In the middle of a robot servo's gear train sits a gear that turns 4.7 times slower than the one before it and three times faster than the one after. Heights count from its lower end: the driving pinion has 10 teeth of module 0.3, shifted +0.4, at 8.55 mm centres from z 2.4 to 4.3, and the driven wheel has 36 teeth of module 0.4, shifted −0.3 and thinned by 0.04 mm, at 9.6 mm centres from z 0.2 to 2.4. A bronze bush with a 2.3 mm shank, 4.2 long, is bonded in from below, and the housing's thrust face is at z 4.4. The gear turns greased at 690 rpm, and a stalled output loads it with 0.16 N m; the maker needs 100,000 a year.

Forty-seven teeth take the drive in and twelve pass it on. The two neighbours' heights put the wheel on top, z 2.8 to 4.3, and the pinion below it, with no hub between.

The pinion carries up to 160 / 2.4 = 67 N at stall. That makes 67 / (2.2 x 0.4) = 76 MPa, or about 190 with tooth form, so I choose 16MnCr5, case-hardened. A shift of +0.3 thickens the teeth at the root, and 0.8 mm of steel remains round the bush.

Metal injection moulding makes wheel and pinion in one. A cutter for the pinion would have no room to run out against the wheel's face. On the pinion's side the wheel is cored to a 0.83 mm web inside its rim, which evens the section. Its teeth are thinned by 0.05 mm for backlash. The bore is 0.03 mm over the bush, for the adhesive.

The part in CadQuery (millimetres):

```python
"""Gear 2, at its height in the case: its lower end, from which the brief counts, lies at z = 26.7."""

from math import acos, cos, degrees, hypot, pi, radians, sin, tan
import cadquery as cq


class Gear:
    def __init__(self, module, teeth, shift, z0, z1, backlash=0):
        self.module, self.teeth, self.shift = module, teeth, shift
        self.z0, self.z1, self.backlash = z0, z1, backlash


pressure_angle, pinion_depth, wheel_depth, root_fillet = 20, 2.3, 2.4, 0.25  # depths and fillet in modules
pinion_1 = Gear(0.3, 10, 0.4, 29.1, 31)
wheel_2 = Gear(0.3, 47, -0.4, 29.5, pinion_1.z1, 0.05)
pinion_2 = Gear(0.4, 12, 0.3, 26.7, wheel_2.z0)
bush_d = 2.3
bush_gap = 0.03
wheel_boss_d, wheel_web, wheel_rim = 6.2, 0.55, 2.7  # a wheel is cored to this share of its width, inside a rim of so many modules
gear_break = 0.1


def polar(r, angle):
    return r * cos(radians(angle)), r * sin(radians(angle))


def tip_d(gear):
    return gear.module * (gear.teeth + 2 + 2 * gear.shift)


def root_d(gear):
    return tip_d(gear) - 2 * gear.module * (wheel_depth if gear.backlash else pinion_depth)


def face_width(gear):
    return gear.z1 - gear.z0


def toothed(gear):
    """Involute spur teeth, the first on +x. A wheel's roots are round; a pinion's are filleted, to clear the wheel's broad tips."""
    m, alpha = gear.module, radians(pressure_angle)
    pitch_r = m * gear.teeth / 2
    base_r, tip_r = pitch_r * cos(alpha), tip_d(gear) / 2
    root_r = root_d(gear) / 2
    flank_r = max(base_r, root_r + 0.3 * m)
    mid_r = (flank_r + tip_r) / 2
    thickness = m * (pi / 2 + 2 * gear.shift * tan(alpha)) - gear.backlash

    def half(r):
        roll = acos(min(1, base_r / r))
        return degrees(thickness / (2 * pitch_r) + tan(alpha) - alpha - tan(roll) + roll)

    step, foot = 360 / gear.teeth, half(flank_r)
    plan = cq.Workplane("XY", origin=(0, 0, gear.z0)).moveTo(*polar(flank_r, -foot))
    for k in range(gear.teeth):
        a = k * step
        plan = (
            plan.threePointArc(polar(mid_r, a - half(mid_r)), polar(tip_r, a - half(tip_r)))
            .threePointArc(polar(tip_r, a), polar(tip_r, a + half(tip_r)))
            .threePointArc(polar(mid_r, a + half(mid_r)), polar(flank_r, a + foot))
        )
        if gear.backlash:
            plan = plan.threePointArc(polar(root_r, a + step / 2), polar(flank_r, a + step - foot))
        else:
            plan = (
                plan.lineTo(*polar(root_r, a + foot))
                .lineTo(*polar(root_r, a + step - foot))
                .lineTo(*polar(flank_r, a + step - foot))
            )
    body = plan.close().extrude(face_width(gear))
    if gear.backlash:
        return body
    return (
        body.edges("|Z")
        .filter(lambda e: hypot(e.Center().x, e.Center().y) < root_r + 0.01)
        .fillet(root_fillet * m)
    )


def turned(points):
    """Revolves a section of (radius, z) points about the gear's axis."""
    return cq.Workplane("XZ").polyline(points).close().revolve(360, (0, 0, 0), (0, 1, 0))


# The wheel is cored on the pinion's side.
face = wheel_2.z0
floor = face + (1 - wheel_web) * face_width(wheel_2)
inner, outer = wheel_boss_d / 2, root_d(wheel_2) / 2 - wheel_rim * wheel_2.module
core = turned([(inner, face), (outer, face), (outer - gear_break, floor), (inner + gear_break, floor)])

# The bush's seat, with a chamfered mouth at the pinion's end.
seat_r = (bush_d + bush_gap) / 2
seat = turned(
    [
        (0, pinion_2.z0),
        (seat_r + gear_break, pinion_2.z0),
        (seat_r, pinion_2.z0 + gear_break),
        (seat_r, wheel_2.z1),
        (0, wheel_2.z1),
    ]
)

result = toothed(wheel_2).union(toothed(pinion_2)).cut(core).cut(seat)
```
